A servo motor bends a robot's wrist through a spur pair and a long hollow shaft, and this wheel sits on the shaft's rear end. Measured from that end, the seat is Ø28.03 mm up to a Ø30 shoulder at 18 mm, whose edge has a 0.5 mm chamfer, and holds a 4 × 4 × 14 mm key centred at 9 mm, 1.5 mm proud. The pinion has 36 teeth of module 1.5, its axis lies 61.5 mm away, and its teeth span −1 to 15 mm. A larger wheel turns at another speed beyond 20 mm. The motor gives 5.7 N·m, 17 at peak, at up to 5,000 rpm, reversing constantly, in grease. 300 a year are needed.

The centre distance settles the teeth: 2 × 61.5 / 1.5 = 82, less the pinion's 36, leaves 46. At peak the wheel passes 17 × 46/36 = 22 N·m, or about 630 N at the teeth. That is light for case-hardened 16MnCr5, and what matters is wear and quiet running at some 14 m/s. So the teeth are hobbed, hardened and then ground on their flanks.

The face is 14 mm wide, 1 mm inside the pinion at each side, so a small axial error costs no contact. A Ø42 hub adds 4 mm and reaches the shaft's shoulder. It sets the wheel's place, keeps the teeth 6 mm from the larger wheel, and gives the key its full length. At the hub's end the bore's chamfer is only 0.2 mm, which leaves a flat ring 0.3 mm wide to sit on the shoulder. A chamfer of 0.5 mm, as at the other end, would open the hub's face to Ø29, just where the shoulder's own chamfer begins, so only two edges would touch. The shaft's designer is asked to keep the radius at the foot of the shoulder within 0.2 mm, so that the small chamfer clears it.

The bore is ground to 28 mm, 0.03 under the seat. The wheel goes on warm, and the fit takes the play out of the key as the drive reverses. The keyway runs right through.

The model, in FreeCAD:

```python
"""J5 wheel, for the axis that bends the wrist. z runs forward along the shaft, whose rear end is at z = 232."""

import math
import FreeCAD as App
import Part
from FreeCAD import Vector

EDGE = 0.5  # chamfer of turned edges
HUB_EDGE = 0.2  # chamfer of the bore at the hub's end, which leaves a flat to sit on the shaft's shoulder

KEY_WIDTH, KEYWAY_DEPTH = 4, 1.8
MODULE, COUNT, START, END = 1.5, 46, 232, 246
TIP_D = MODULE * (COUNT + 2)
HUB_D, HUB_END = 42, 250
BORE_D = 28


def polar(r, angle):
    return Vector(r * math.cos(math.radians(angle)), r * math.sin(math.radians(angle)), START)


def turned():
    """Revolves the stepped round piece with its bore, with a chamfer on each open edge."""
    tip, hub, bore = TIP_D / 2, HUB_D / 2, BORE_D / 2
    points = [
        (tip - EDGE, START), (tip, START + EDGE),
        (tip, END - EDGE), (tip - EDGE, END),
        (hub, END), (hub, HUB_END - EDGE), (hub - EDGE, HUB_END),
        (bore + HUB_EDGE, HUB_END), (bore, HUB_END - HUB_EDGE),
        (bore, START + EDGE), (bore + EDGE, START),
    ]
    profile = Part.makePolygon([Vector(r, 0, z) for r, z in points + points[:1]])
    return Part.Face(profile).revolve(Vector(0, 0, 0), Vector(0, 0, 1), 360)


def keyway():
    reach = BORE_D / 2 + KEYWAY_DEPTH
    return Part.makeBox(reach, KEY_WIDTH, HUB_END - START, Vector(0, -KEY_WIDTH / 2, START))


def backlash(module):
    return 0.02 * module


def half_tooth(module, count, r, play):
    """Half the angle in degrees that a 20 degree involute tooth takes up at radius r."""
    pitch_r = module * count / 2

    def involute(radius):
        a = math.acos(min(1, pitch_r * math.cos(math.radians(20)) / radius))
        return math.tan(a) - a

    return math.degrees((math.pi * module / 2 - play) / (2 * pitch_r) + involute(pitch_r) - involute(r))


def tooth_gap():
    """The gap beside the tooth that stands on +x."""
    root, tip = MODULE * (COUNT / 2 - 1.25), MODULE * (COUNT / 2 + 1.05)
    flank = [(r, half_tooth(MODULE, COUNT, r, backlash(MODULE))) for r in (root, (root + tip) / 2, tip)]
    a = [polar(r, angle) for r, angle in flank]
    b = [polar(r, 360 / COUNT - angle) for r, angle in flank]
    arcs = [
        Part.Arc(a[0], a[1], a[2]),
        Part.Arc(a[2], polar(tip, 180 / COUNT), b[2]),
        Part.Arc(b[2], b[1], b[0]),
        Part.Arc(b[0], polar(root, 180 / COUNT), a[0]),
    ]
    face = Part.Face(Part.Wire([arc.toShape() for arc in arcs]))
    return face.extrude(Vector(0, 0, END - START))


gap = tooth_gap()
gaps = [gap.rotated(Vector(0, 0, 0), Vector(0, 0, 1), k * 360 / COUNT) for k in range(COUNT)]
gear = turned().cut(gaps).cut(keyway())

result = gear
Part.show(result)
```
